- **Job:** holds one tea light in the middle of a hanging lantern and catches spilt wax.
- **Candle:** 38 to 39 mm across, 15 to 17 mm high, dropped in and lifted out by hand.
- **Grip:** at least 6 mm of a 15 mm candle must stand clear.
- **Seat:** a flat 0.6 mm steel floor, to which it is fixed for good, centred on the lantern's axis.
- **Keep clear:** six 8 mm air holes in that floor, on a 64 mm circle.
- **Heat:** a 30 W flame for four hours, with molten wax.
- **Quantity:** 20,000 a year.

The cup has to centre the candle without hiding it. A 41 mm bore gives the largest candle 2 mm of play in all. A depth of 8 mm leaves 7 mm of the shortest one to grip.

It is DC01 steel, 0.6 mm thick, which stands the hot wax and spot welds to the floor. A closed drawn shell has no seam for wax to leak through. The blank is about 56 mm for a 42 mm cup, a ratio of 1.3, so one draw is enough. The inside bottom radius is 2 mm, over three times the sheet, so that the metal flows over the punch.

The outside is 42.2 mm across. The air holes begin 28 mm from the axis, so nearly 7 mm of floor stays free between them and the wall.

The part in CadQuery (millimetres):

```python
"""Candle cup."""

import cadquery as cq

T = 0.6
CUP_BORE, CUP_DEPTH, CUP_R = 41, 8, 2  # takes a standard tea light, and leaves half of it to grip

cup = (
    cq.Workplane("XY")
    .circle(CUP_BORE / 2 + T)
    .extrude(CUP_DEPTH + T)
    .faces("<Z")
    .edges()
    .fillet(CUP_R + T)
    .faces(">Z")
    .shell(-T)
)

result = cup
```
